Lid of a pet feeder, opened to pour in a bag; 4,000 a year. Data: x from the middle, y from the body's front face, z from the floor.

- Body: 300 wide, 245 deep, steel rims at z 523. Shut, the underside lies at 523.5 on rubber trim along both sides, which pushes up with about 65 N a side.
- Pivots: 8 mm journals at y 7, z 508.5, x ±151 to ±157, closed by collars outside.
- Latch keepers: seats at x ±156, rivets 3.2 at y 116 and 129, z 516.
- Lifting handle on top: rivets 3.2 at x ±51, y 122.5. It may carry the full feeder, 165 N.
- A wall may stand at y 248.7.
- It must open past upright and stay there by its weight. It may rest on the body's front flanges, at y 0. These have screw heads, 9.5 across and 3.7 proud, at z 498.
- Driven rain must run off.

The lid carries the handle and takes a knock each time it opens, so I fold it from galvanised steel 1.52 thick, laser-cut and powder-coated red.

The keepers set the width: 312 over the side skirts. These are 24 deep, to hold pivots and keepers and shed rain, with their lower corners rounded to 10. A rear skirt of 15 closes the back and ends at y 248, short of the wall.

There is no front skirt, as it would strike the front when the lid turns. Instead the plate reaches 15 past the front face. That edge lands on the flanges at 109°, about 26 below the pivots and clear of the screws. The lid then leans about 26° past balance.

Pivot holes are 8.4 on 8 mm journals, so 0.26 of play remains after 0.07 of powder. Nothing brakes the lid: let go, it falls with about 1.2 J.

CAD program (CadQuery, mm):

```python
"""Lid."""

import cadquery as cq

FLANGE = 15
RELIEF = 2  # each skirt ends 1.5 times this far from the outside of the next one
M3_HOLE = 3.4
PLAY = 0.2
DEPTH, HEIGHT = 245, 523
MID = DEPTH / 2
LID_T, LID_R = 1.52, 1.3
LID_W, LID_FRONT, LID_REAR, SKIRT, SKIRT_R = 312, 15, 3, 24, 10
LID_GAP = 0.5  # the latched lid rests on its seals, this far over the steel rims
PIVOT_Y, PIVOT_DROP = 7, 15
PIVOT_Z = HEIGHT + LID_GAP - PIVOT_DROP
BUSH_D = 8
BOW_PITCH = 102
PIN_Z = 490
HOOK_UP = 12
KEEPER_UP = 14
KEEPER_PITCH = 13

LID_Z = HEIGHT + LID_GAP + LID_T  # top of the lid, which is z = 0 here

rear = DEPTH + LID_REAR

# top and side skirts
lid = (
    cq.Workplane("XY", origin=(0, -LID_FRONT, -SKIRT))
    .box(LID_W, LID_FRONT + rear - 1.5 * RELIEF, SKIRT, centered=(True, False, False))
    .edges("|Y and >Z")
    .fillet(LID_R + LID_T)
    .faces("<Z or <Y or >Y")
    .shell(-LID_T)
    .edges("|X and <Z")
    .fillet(SKIRT_R)
)

# rear skirt
rear_skirt = (
    cq.Workplane("XY", origin=(0, MID, -FLANGE))
    .box(LID_W - 3 * RELIEF, rear - MID, FLANGE, centered=(True, False, False))
    .edges(">Y and >Z")
    .fillet(LID_R + LID_T)
    .faces("<Z or <Y or <X or >X")
    .shell(-LID_T)
    .edges("|Y and <Z")
    .fillet(SKIRT_R)
)
lid = lid.union(rear_skirt)

pivot_holes = (
    cq.Workplane("YZ", origin=(0, PIVOT_Y, PIVOT_Z - LID_Z))
    .circle(BUSH_D / 2 + PLAY)
    .extrude(LID_W, both=True)
)
bow_holes = (
    cq.Workplane("XY", origin=(0, MID, 0))
    .rarray(BOW_PITCH, 1, 2, 1)
    .circle(M3_HOLE / 2)
    .extrude(5, both=True)
)
keeper_holes = (
    cq.Workplane("YZ", origin=(0, MID, PIN_Z + HOOK_UP + KEEPER_UP - LID_Z))
    .rarray(KEEPER_PITCH, 1, 2, 1)
    .circle(M3_HOLE / 2)
    .extrude(LID_W, both=True)
)

result = lid.cut(pivot_holes).cut(bow_holes).cut(keeper_holes)
```
